This flat part is the body and arms of a small quadcopter. Datum: its centre, nose towards -y, sizes in mm.

- Motors at (±44.2, ±44.2): four M2 screws on a 9 circle, one towards the nose; 5 clear in the middle.
- Boards, centred: a 16 square with four damper holes of 3 mm, or a 26 square with M2 holes, turned 45 degrees.
- Posts, 4 across, at (±9.1, -37.5) and (0, 37.5), each held by an M2 × 5 screw from below that needs 3 of thread.
- Two upright camera cheeks at (±7.55, -31.7), with tabs 1 thick, 5 long in y and 1.5 deep. They must stand unaided.
- A soft holder on the rear post keys on a tail with flanks at 17 degrees to the centre line, 2.4 from the post's axis, ending 5.8 behind it.
- Loads: 1.2 N up at each motor; 40 N there in a crash.
- Mass counts: 8 g at most.
- 3,000 a year.

The post screws leave 2 mm for the plate, so I rout it in one piece from 2 mm phenolic laminate. It is light, doesn't conduct under the boards and needs no tooling.

The arms are 5.5 mm wide and free for 37.6 mm. Thrust gives 1.2 × 37.6 / 3.4 = 13 MPa. At about 140 MPa the arm breaks near 13 N, so the 40 N crash load is missed. That load puts 40 × 37.6 / 3.4 = 440 MPa in the arm. Carbon laminate of the same section would hold it if its fibres run along the arms, at 45 degrees to the nose, and flying frames need that.

Each arm blends with R10 into a 13.5 mm pad, scalloped between the screw holes. Round lobes carry the outer holes of the turned board. The windows leave 6 mm ribs, with the damper holes at their ends.

The cheek slots are 4.98 mm long, 0.02 mm under the tab, so they hold the cheeks upright. Their T-shaped ends let a round cutter leave a flat end face, and a 0.4 mm lead-in starts the tab. The outline is chamfered 0.4 mm on both faces.

CAD program (CadQuery, mm):

```python
"""Bottom plate."""

import math
import cadquery as cq

WHEELBASE = 125.0
MOTOR_CIRCLE = 9.0  # four M2 screws of an 1103 to 1105 motor
MOTOR_BORE = 5.0  # clears the motor's shaft and clip
STACK_SQUARE = 16.0  # 16 x 16 board stack
DAMPER_HOLE = 3.0  # silicone dampers of the stack
BOARD_SQUARE = 26.0  # 26 x 26 single board, turned 45 degrees
CAMERA_GAP = 14.1  # 14 mm nano camera; its pivot screws spring the cheeks in against it and clamp the tilt
M2_CLEAR = 2.1
POST_X, POST_Y = 9.1, 37.5  # a 14 mm camera tilts between the front posts
POSTS = [(-POST_X, -POST_Y), (POST_X, -POST_Y), (0, POST_Y)]
BOTTOM_T, EDGE_CHAMFER = 2.0, 0.4
ARM_ANGLE, ARM_W = 45.0, 5.5
ARM_STUB = 35.0  # where the arm's sketch takes over from the body's
PAD_D, PAD_BLEND = 13.5, 10.0
SCALLOP_R, PAD_WAIST, PAD_CORNER = 4.5, 10.2, 1.0
BODY_HALF, SIDE_ROOT_R = 18.1, 5.0
LOBE_HALF, LOBE_APEX, LOBE_R, LOBE_ROOT_R = 4.6, 21.4, 5.0, 2.0
NOSE_HALF, NOSE_Y, NOSE_ROOT_R, EAR_R = 11.1, -40.0, 2.5, 2.0
NOTCH_X, NOTCH_Y, NOTCH_R = 6.3, -37.2, 1.0
HOOK_X, HOOK_R = 4.4, 0.7
TAIL_ANGLE, TAIL_FLANK = 17.0, 2.4  # each flank's slope, and its distance from the rear post
TAIL_APEX = TAIL_FLANK / math.sin(math.radians(TAIL_ANGLE))  # where the flanks meet, behind the post
TAIL_R, TAIL_ROOT_R = 1.0, 2.0  # the tail's point keys the antenna mount
BAY_WINDOW, BAY_WINDOW_Y, BAY_WINDOW_R = (10.0, 14.4), 9.2, 2.0
SIDE_WINDOW, SIDE_WINDOW_X = (5.5, 12.8), 13.75
NOSE_WINDOW, NOSE_WINDOW_X, NOSE_WINDOW_Y = (4.0, 13.8), 3.5, -28.6
TAIL_WINDOW = [(-2.4, 23.3), (2.4, 23.3), (0, 32.2)]  # centres of its corners
WINDOW_R = 1.0
CHEEK_T, TAB_L = 1.0, 5.0
SLOT_X, SLOT_Y = (CAMERA_GAP + CHEEK_T) / 2, -31.7
SLOT_W = CHEEK_T + 0.02  # cut to the measured sheet
BOTTOM_SLOT_L = TAB_L - 0.02  # a push fit, which keeps the cheek upright while the frame is open
SLOT_LEAD_IN = 0.4  # chamfer at each slot's mouth, on the bay's side
BONE_L = 2.0
BONE_W = 1.0
SIDES = (-1, 1)


def symmetric(corners):
    """A plate from the corners (x, y, radius) of its +x side; the first and the last lie on the centre line."""
    ring = corners + [(-x, y, r) for x, y, r in corners[-2:0:-1]]
    body = cq.Workplane("XY").polyline([(x, y) for x, y, _ in ring]).close().extrude(BOTTOM_T)
    for x, y, r in ring:
        if r:
            body = body.edges(cq.selectors.NearestToPointSelector((x, y, BOTTOM_T / 2))).fillet(r)
    return body


def window(centres):
    """A window with round corners about these centres."""
    return cq.Workplane("XY").polyline(centres).close().offset2D(WINDOW_R).extrude(BOTTOM_T)


def rounded_windows(centres, size, radius):
    return cq.Workplane("XY").pushPoints(centres).rect(*size).extrude(BOTTOM_T).edges("|Z").fillet(radius)


def cheek_slots(length):
    reach = (length - BONE_W) / 2
    bones = (
        cq.Workplane("XY")
        .pushPoints([(side * SLOT_X, SLOT_Y + end * reach) for side in SIDES for end in SIDES])
        .slot2D(BONE_L, BONE_W)
        .extrude(BOTTOM_T)
    )
    return (
        cq.Workplane("XY")
        .pushPoints([(side * SLOT_X, SLOT_Y) for side in SIDES])
        .rect(SLOT_W, length - BONE_W)
        .extrude(BOTTOM_T)
        .union(bones)
    )


def slot_mouths():
    """A 90 degree groove with round ends along each slot, sunk into the top face."""
    reach, run = SLOT_W / 2 + SLOT_LEAD_IN, TAB_L - SLOT_W
    return (
        cq.Workplane("XY")
        .workplane(offset=BOTTOM_T)
        .pushPoints([(side * SLOT_X, SLOT_Y) for side in SIDES])
        .slot2D(run + 2 * reach, 2 * reach, 90)
        .extrude(-2 * SLOT_LEAD_IN, taper=45)
    )


def arm():
    """One arm along +x, with its scalloped motor pad."""
    motor = WHEELBASE / 2

    def corners(x_min, x_max):
        return cq.selectors.BoxSelector((x_min, -PAD_D, 0), (x_max, PAD_D, BOTTOM_T))

    pad = cq.Workplane("XY").center(motor, 0).circle(PAD_D / 2).extrude(BOTTOM_T)
    scallops = (
        cq.Workplane("XY")
        .pushPoints([(motor, side * (PAD_WAIST / 2 + SCALLOP_R)) for side in SIDES])
        .circle(SCALLOP_R)
        .extrude(BOTTOM_T)
    )
    return (
        cq.Workplane("XY")
        .center((ARM_STUB + motor) / 2, 0)
        .rect(motor - ARM_STUB, ARM_W)
        .extrude(BOTTOM_T)
        .union(pad)
        .edges("|Z")
        .edges(corners(ARM_STUB + 1, motor))
        .fillet(PAD_BLEND)
        .cut(scallops)
        .edges("|Z")
        .edges(corners(motor - SCALLOP_R * 0.8, motor + SCALLOP_R * 0.8))
        .fillet(PAD_CORNER)
    )


def bottom_outline():
    edge = ARM_W / math.sqrt(2)  # an arm's edges lie this far from its diagonal, along x or y
    stub = ARM_STUB / math.sqrt(2)
    outer, inner = stub + edge / 2, stub - edge / 2
    taper = math.tan(math.radians(TAIL_ANGLE))
    tail_apex = POST_Y + TAIL_APEX
    tail_root = (tail_apex - edge) * taper / (1 + taper)
    body = symmetric([
        (0, NOTCH_Y, 0), (NOTCH_X, NOTCH_Y, NOTCH_R), (HOOK_X, NOSE_Y, HOOK_R), (NOSE_HALF, NOSE_Y, EAR_R),
        (NOSE_HALF, -NOSE_HALF - edge, NOSE_ROOT_R), (inner, -outer, 0), (outer, -inner, 0),
        (BODY_HALF, edge - BODY_HALF, SIDE_ROOT_R), (BODY_HALF, -LOBE_HALF, LOBE_ROOT_R), (LOBE_APEX, 0, LOBE_R),
        (BODY_HALF, LOBE_HALF, LOBE_ROOT_R), (BODY_HALF, BODY_HALF - edge, SIDE_ROOT_R),
        (outer, inner, 0), (inner, outer, 0), (tail_root, tail_root + edge, TAIL_ROOT_R), (0, tail_apex, TAIL_R),
    ])
    one_arm = arm()
    for i in range(4):
        body = body.union(one_arm.rotate((0, 0, 0), (0, 0, 1), ARM_ANGLE + 90 * i))
    return body


motor_xy = WHEELBASE / 2 / math.sqrt(2)
motors = [(i * motor_xy, j * motor_xy) for i in SIDES for j in SIDES]
screw = MOTOR_CIRCLE / 2
motor_screws = [(x + dx, y + dy) for x, y in motors for dx, dy in [(screw, 0), (0, screw), (-screw, 0), (0, -screw)]]

plate = (
    bottom_outline()
    .faces("<Z or >Z")
    .edges()
    .chamfer(EDGE_CHAMFER)
    .cut(rounded_windows([(0, side * BAY_WINDOW_Y) for side in SIDES], BAY_WINDOW, BAY_WINDOW_R))
    .cut(rounded_windows([(side * SIDE_WINDOW_X, 0) for side in SIDES], SIDE_WINDOW, WINDOW_R))
    .cut(rounded_windows([(side * NOSE_WINDOW_X, NOSE_WINDOW_Y) for side in SIDES], NOSE_WINDOW, WINDOW_R))
    .cut(window(TAIL_WINDOW))
    .cut(cheek_slots(BOTTOM_SLOT_L))
    .cut(slot_mouths())
)

result = (
    plate.faces(">Z")
    .workplane(origin=(0, 0, BOTTOM_T))
    .pushPoints(motors)
    .hole(MOTOR_BORE)
    .pushPoints(motor_screws)
    .hole(M2_CLEAR)
    .rarray(STACK_SQUARE, STACK_SQUARE, 2, 2)
    .hole(DAMPER_HOLE)
    .polarArray(BOARD_SQUARE / math.sqrt(2), 0, 360, 4)
    .hole(M2_CLEAR)
    .pushPoints(POSTS)
    .hole(M2_CLEAR)
)
```
